- Two of these springs tip the bait hopper of a small radio-controlled boat when its catch lets go. 40,000 a year.
- The coil rides on two plastic bushes, up to 11.5 mm across, on the hinge pin. Their flanges stand 48 mm apart.
- Datum is the pin's axis. With the hopper shut, the fixed leaf lies 16 mm below it and the hopper's leaf 9 mm above it. They are parallel, and run 19.5 and 15 mm forward from the pin.
- The hopper opens 105 degrees. The hinge is put together by hand, opened a little further than that.
- Torque from each spring, friction included: at least 0.75 N m shut and 0.66 N m at 38 degrees open. Any excess slams an empty hopper, so keep it small.
- Fresh water and rain; often stored shut for months.

The torque at 38 degrees is the tight one, so I size for it and accept what follows when shut. Wire of 2.5 mm, with a mean diameter of 14.4 mm and 16.4 turns when shut, gives 180,000 x 2.5⁴/(64 x 14.4 x 16.4) = 465 N mm/rad. I let it go slack at 125 degrees, just past the stop, so the hinge is assembled without force. That leaves 0.71 N m at 38 degrees and 1.0 N m shut.

Shut, the wire sees 32 x 1,000/(π x 2.5³) x 1.15 = 750 MPa, under half the strength of hard stainless spring wire. That suits long storage.

The coil is 47.7 mm long, so it fits between the flanges. Its outside radius of 8.45 mm passes under the upper leaf. The legs are 22 and 12.5 mm long, and each flares until its tip lies on its leaf, so the leaves need no hook or hole. It is coiled and bent in one pass on a spring machine.

The program draws the spring wound, as it sits with the hopper shut; coiled to that shape, it would not lift the hopper at all. It must be coiled to its slack shape: 16.4 - 125/360 = 16.1 turns, a mean diameter of 14.4 x 16.4/16.1 = 14.7 mm, and the upper leg turned 125 degrees up and back from where it is drawn.

CAD program (FreeCAD, mm):

```python
"""Hinge spring."""

import math
import FreeCAD as App
import Part
from FreeCAD import Vector

TRAY_LEAF_GAP = 9
DECK_LEAF_GAP = 16
SPRING_WIRE = 2.5
SPRING_R = 7.2
SPRING_PITCH = 2.75
SPRING_TURNS = 16
SPRING_LEGS = (22, 12.5)
SPRING_FLARES = [round(math.degrees(math.asin((gap - SPRING_WIRE / 2) / math.hypot(SPRING_R, leg)) - math.atan2(SPRING_R, leg)), 1) for leg, gap in zip(SPRING_LEGS, (DECK_LEAF_GAP, TRAY_LEAF_GAP))]
SPRING_WRAP = round(360 * SPRING_TURNS + 180 - sum(SPRING_FLARES), 1)


def spring_path():
    """Lower leg, coil and upper leg of the torsion spring, about x, wound as with the hopper shut; both legs point forward, to -y."""
    long = SPRING_PITCH * SPRING_WRAP / 360
    steps = round(SPRING_WRAP / 180)
    piece = Part.makeHelix(SPRING_PITCH, long / steps, SPRING_R).Edges[0]
    about_x = App.Placement(Vector(0, 0, 0), App.Rotation(Vector(0, 1, 0), 90))
    coil = []
    for k in range(steps):
        turn = App.Rotation(Vector(0, 0, 1), SPRING_FLARES[0] + k * SPRING_WRAP / steps)
        place = about_x * App.Placement(Vector(0, 0, k * long / steps - long / 2), turn)
        coil.append(piece.transformed(place.toMatrix()))

    a, b = math.radians(SPRING_FLARES[0]), math.radians(SPRING_FLARES[0] + SPRING_WRAP)
    start = Vector(-long / 2, SPRING_R * math.sin(a), -SPRING_R * math.cos(a))
    end = Vector(long / 2, SPRING_R * math.sin(b), -SPRING_R * math.cos(b))
    first = Vector(0, math.cos(a), math.sin(a)) * SPRING_LEGS[0]
    last = Vector(0, math.cos(b), math.sin(b)) * SPRING_LEGS[1]
    return [Part.makeLine(start - first, start), *coil, Part.makeLine(end, end + last)]


edges = spring_path()
path = Part.Wire(edges)
foot, top = (v.Point for v in edges[0].Vertexes)
profile = Part.Wire([Part.Circle(foot, top - foot, SPRING_WIRE / 2).toShape()])
spring = path.makePipeShell([profile], True, False)

result = spring
Part.show(result)
```
